- Stops a wheelchair from rolling forward about its own axle tube while a lift holds it up by that tube.
- Datum: the axle tube's centre. The tube is aluminium, 35 mm outside, and this part stays on it for good.
- The lift offers a flat support 8 mm below the centre. It reaches 79 mm forward, as a rib 13 mm wide, and 28.5 mm back.
- The chair is set down onto the lift from above and lifted off again, so nothing may hook under the support.
- Once the chair is down, two removable clamps with two levers each hold the tube down on the lift.
- Load: 324 N m forward when the user leans; a smaller moment backward.
- Rain and dirt.
- One per chair, 100 a year.

A long foot keeps the force low. With the toe's centre 72 mm ahead, 324 N m becomes 4.5 kN, or 29 MPa on the 12 × 13 mm contact.

All of this lies in one plane, so the part is a single laser-cut profile in 15 mm 6061-T6, which welds to the tube. A laser can't be trusted to hold 0.1 mm of play on the tube through 15 mm of plate, so the bore is cut 1 mm under size and milled out to 35.1 mm. It breaks out at the bottom but wraps 220 degrees of the tube. Both faces can be welded along that arc.

The back slopes from 32 mm above the centre down to the toe, so that height follows the bending. At 45 mm ahead the section is 26.6 mm high, and 4,500 × 27 / 1,769 gives 69 MPa. It is much the same along the slope, with no idle metal.

Underneath, only toe and heel touch. The length between is raised 2 mm, so that the arm can't rock on a high spot. The shorter heel takes the backward moment.

The model, in FreeCAD:

```python
"""Pitch arm. Sketched about the axle tube's centre, with X toward the back and Y up; its thickness runs along Z. Welded to the tube in a jig. A rider who leans 100 forward puts 4.5 kN on its toe, and 0.75 kN on each clamp lever."""

import math
import FreeCAD as App
import Part
from FreeCAD import Vector

AXLE_Z = 678
AXLE_D = 35
SADDLE_TOP = 670
PITCH_T = 15
PITCH_TOE = -78
PITCH_HEEL = 30
PITCH_TOP = 32
PITCH_FOOT = 12
PITCH_RELIEF = 2


def outline(corners):
    """A flat face through corners (x, y) or (x, y, radius)."""
    points, ends = [Vector(c[0], c[1], 0) for c in corners], []
    for k, corner in enumerate(corners):
        p, r = points[k], corner[2] if len(corner) > 2 else 0
        a, b = (points[k - 1] - p).normalize(), (points[(k + 1) % len(points)] - p).normalize()
        half = math.acos(max(-1, min(1, a.dot(b)))) / 2
        t = r / math.tan(half)
        ends.append((p + a * t, p + (a + b).normalize() * (r / math.sin(half) - r) if r else None, p + b * t))
    edges = []
    for k, (start, middle, end) in enumerate(ends):
        if middle is not None:
            edges.append(Part.Arc(start, middle, end).toShape())
        following = ends[(k + 1) % len(ends)][0]
        if (following - end).Length > 1e-6:
            edges.append(Part.LineSegment(end, following).toShape())
    return Part.Face(Part.Wire(edges))


foot, under = SADDLE_TOP - AXLE_Z, SADDLE_TOP - AXLE_Z + PITCH_RELIEF
toe, heel = PITCH_TOE + PITCH_FOOT, PITCH_HEEL - PITCH_FOOT / 2
arm = outline([(PITCH_TOE, foot), (toe, foot), (toe + PITCH_RELIEF, under), (heel - PITCH_RELIEF, under), (heel, foot), (PITCH_HEEL, foot), (PITCH_HEEL, PITCH_TOP, 28), (-AXLE_D / 2 - 5, PITCH_TOP, 40),
               (PITCH_TOE, foot + PITCH_FOOT, 4)]).extrude(Vector(0, 0, PITCH_T))
arm = arm.cut(Part.makeCylinder((AXLE_D + 0.1) / 2, PITCH_T))

result = arm
Part.show(result)
```
